- Top plate of an outdoor winch frame. Datum: the rising rope's axis (x, y in mm).
- Drum shaft at (−217.5, 75): flange bearing underneath, M14 screws at y ± 65. From above, a turning 55 mm hub dips 2 mm into the plate.
- Lead screw at (−28.5, 45): flange bearing underneath, M10 screws at y ± 45.
- Guide rods with 14 mm pilots, 8 mm long, at (−95.5, 51) and (38.5, 51), each held from above by an M10 bolt on a washer.
- M10 bolts down into columns at (−308, −38), (−85, 163), (20, 100), (−144.3, 148.2), (−290.7, 148.2), (−290.7, 1.8).
- Motor's torque bolt, M12, at (−67.5, 75).
- The 6 mm rope passes, up to 10 mm off toward +y; sensor leads pass at (45, 150).
- A rain cover in two halves, inside x −325 to 75 and y −55 to 180, screws to the edges with M4, at half the plate's thickness: at (−180, 180), (40, 180), (75, 62.5), (−70, −55), (−290, −55) and (−325, 62.5).
- Peak loads: 4.3 kN sideways at the drum bearing, 5 kN upward at the lead screw's bearing, 3.5 kN toward the drum at the guide rods, 2.5 kN at the torque bolt.
- 40 a year.

Everything that must stay in line meets in this plate, so it is one flat piece of 16 mm S355. The laser cuts the outline and large openings; a jig places the drilled, reamed and tapped holes.

The thickness gives the M14 bearing screws a full diameter of thread, takes the rods' 8 mm pilots, and leaves room for M4 threads in the edges, where the cover is screwed on. It also carries the lead screw's lift: 5 kN midway between the rods, which stand 134 mm apart, makes 168 N m at most, or 65 MPa in a strip only 60 mm wide, and S355 yields at 355 MPa. The two pilot seats are reamed to 14 mm, because they set the guide rods. The column holes are plain 11 mm, so the columns don't fight the rods for position.

The drum's opening is 60 mm, 2.5 mm clear round the turning hub. The rope gets a slot 11.5 mm wide, lengthened by 10 mm toward +y. The sensor leads' hole is 11 mm, too small for a finger. Hot-dip zinc protects the plate, with seats and threads masked.

The part in build123d (millimetres):

```python
"""Winch top."""

import math
from collections import namedtuple
from build123d import *

Bore = namedtuple("Bore", "at along d depth kind pitch", defaults=("plain", None))  # plain, blind, flat, ream, tap, blind tap, sunk, rivet nut
WEST, FRONT, DOWN = (-1, 0, 0), (0, -1, 0), (0, 0, -1)
SIDES = (1, -1)
PITCH = {3: 0.5, 4: 0.7, 5: 0.8, 6: 1, 8: 1.25, 10: 1.5, 12: 1.75, 14: 2, 16: 2, 20: 2.5}
CLEAR = {3: 3.4, 4: 4.5, 5: 5.5, 6: 6.6, 8: 9, 10: 11, 12: 13.5}
RIVET_NUT = (6, 7.5)  # hole and countersink of an M4 rivet nut
ROPE_D = 6
FOOT_T = 16
DRUM_D = 150
DRUM_AT = (-217.5, DRUM_D / 2)
SCREW_AT = (-28.5, 45)
ROD_SPAN = 67
WINCH_X = (-325, 75)
WINCH_Y = (-55, 180)
PILLARS = ((-308, -38), (-85, 163))
SWITCH_PILLAR_AT = (20, 100)
CABLE_HOLE = (45, 150)
ROPE_SLOT = (11.5, 10)
ROD_OFFSET = 6
ROD_PILOT = (14, 8)
PRESSER_D = 50
PRESSER_GAP = 0.5
GUIDE_RODS = [(SCREW_AT[0] + s * ROD_SPAN, SCREW_AT[1] + ROD_OFFSET) for s in SIDES]
Flanged = namedtuple("Flanged", "bore bolt hole bolt_at base boss boss_h collar height set_screw")  # a two-bolt flange bearing
DRUM_BEARING, SCREW_BEARING = Flanged(35, 14, 16, 65, 16, 90, 34, 49, 44.4, 8), Flanged(12, 10, 12, 45, 11, 60, 25.5, 29.5, 33.3, 6)  # UCFL207, UCFL201
TORQUE_ARM = 150
COVER_SCREWS = ((-180, WINCH_Y[1]), (WINCH_X[1], 62.5), (40, WINCH_Y[1]))
WINCH_MID = (sum(WINCH_X) / 2, sum(WINCH_Y) / 2)


def bolt_circle(pcd, count, first=0):
    return [(pcd / 2 * math.cos(a), pcd / 2 * math.sin(a)) for a in (math.radians(first + 360 * k / count) for k in range(count))]


def drilled(points, d, t, kind):
    """Holes through a plate of thickness t, from its upper face."""
    return [Bore((x, y, t), DOWN, d, t, kind) for x, y in points]


def opposite(x, y):
    """The same place on the other half of the winch cover."""
    return 2 * WINCH_MID[0] - x, 2 * WINCH_MID[1] - y


DRUM_BEARING_BOLTS = [(DRUM_AT[0], DRUM_AT[1] + s * DRUM_BEARING.bolt_at) for s in SIDES]
SCREW_BEARING_BOLTS = [(SCREW_AT[0], SCREW_AT[1] + s * SCREW_BEARING.bolt_at) for s in SIDES]
PRESSERS = [(DRUM_AT[0] + x, DRUM_AT[1] + y) for x, y in bolt_circle(DRUM_D + ROPE_D + 2 * PRESSER_GAP + PRESSER_D, 4, 45)[:3]]
COLUMNS, TORQUE_BOLT_AT = [*PILLARS, SWITCH_PILLAR_AT, *PRESSERS], (DRUM_AT[0] + TORQUE_ARM, DRUM_AT[1])
ROD_SEATS = drilled(GUIDE_RODS, ROD_PILOT[0], FOOT_T, "ream")
BEARING_SEATS = drilled(DRUM_BEARING_BOLTS, DRUM_BEARING.bolt, FOOT_T, "tap") + drilled(SCREW_BEARING_BOLTS, SCREW_BEARING.bolt, FOOT_T, "tap")
COVER_HOLES = [Bore((x, y, FOOT_T / 2), WEST if x == WINCH_X[1] else FRONT, 4, 9, "blind tap") for x, y in COVER_SCREWS]
COVER_HOLES += [h._replace(at=(*opposite(*h.at[:2]), h.at[2]), along=tuple(-v for v in h.along)) for h in COVER_HOLES]
WINCH_TOP_HOLES = BEARING_SEATS + ROD_SEATS + drilled([TORQUE_BOLT_AT], 12, FOOT_T, "tap") + COVER_HOLES
WINCH_TOP_HOLES += drilled([CABLE_HOLE, *COLUMNS], CLEAR[10], FOOT_T, "plain")  # the leads' hole is too small for a finger


def pitch_of(hole):
    return hole.pitch or PITCH[hole.d]


def countersunk(hole):
    """The diameters of a countersunk hole and of its mouth, or None."""
    return RIVET_NUT if hole.kind == "rivet nut" else (CLEAR[hole.d], 2.24 * hole.d) if hole.kind == "sunk" else None


def drill(holes):
    """Cuts a list of holes; a blind one ends in the drill's point, a tapped one 2 pitches under its thread."""
    for hole in holes:
        (d, mouth), depth = countersunk(hole) or (hole.d, None), hole.depth
        outline = [(0, 0), (d / 2, 0), (d / 2, depth)]
        if mouth:
            outline[1:2] = [(mouth / 2, 0), (d / 2, (mouth - d) / 2)]
        if hole.kind == "blind tap":
            d, depth = d - pitch_of(hole), depth + 2 * pitch_of(hole)
            outline += [(d / 2, hole.depth), (d / 2, depth)]
        outline.append((0, depth + 0.3 * d * hole.kind.startswith("blind")))
        cutter = Solid.revolve(Face(Wire.make_polygon([(r, 0, z) for r, z in outline])), 360, Axis.Z)
        add(Plane(hole.at, z_dir=hole.along) * cutter, mode=Mode.SUBTRACT)


def window(x, y, r=0, mode=Mode.SUBTRACT):
    """Cuts from a sketch, or adds to it, a rectangle between two pairs of limits."""
    with Locations((sum(x) / 2, sum(y) / 2)):
        if r:
            RectangleRounded(abs(x[1] - x[0]), abs(y[1] - y[0]), r, mode=mode)
        else:
            Rectangle(abs(x[1] - x[0]), abs(y[1] - y[0]), mode=mode)


def holes_at(points, d):
    with Locations(*points):
        Circle(d / 2, mode=Mode.SUBTRACT)


with BuildPart() as part:
    with BuildSketch():
        window(WINCH_X, WINCH_Y, 6, Mode.ADD)
        holes_at([DRUM_AT], 60)
        with Locations((0, ROPE_SLOT[1] / 2)):
            SlotCenterToCenter(ROPE_SLOT[1], ROPE_SLOT[0], rotation=90, mode=Mode.SUBTRACT)
    extrude(amount=FOOT_T)
    drill(WINCH_TOP_HOLES)

result = part.part
```
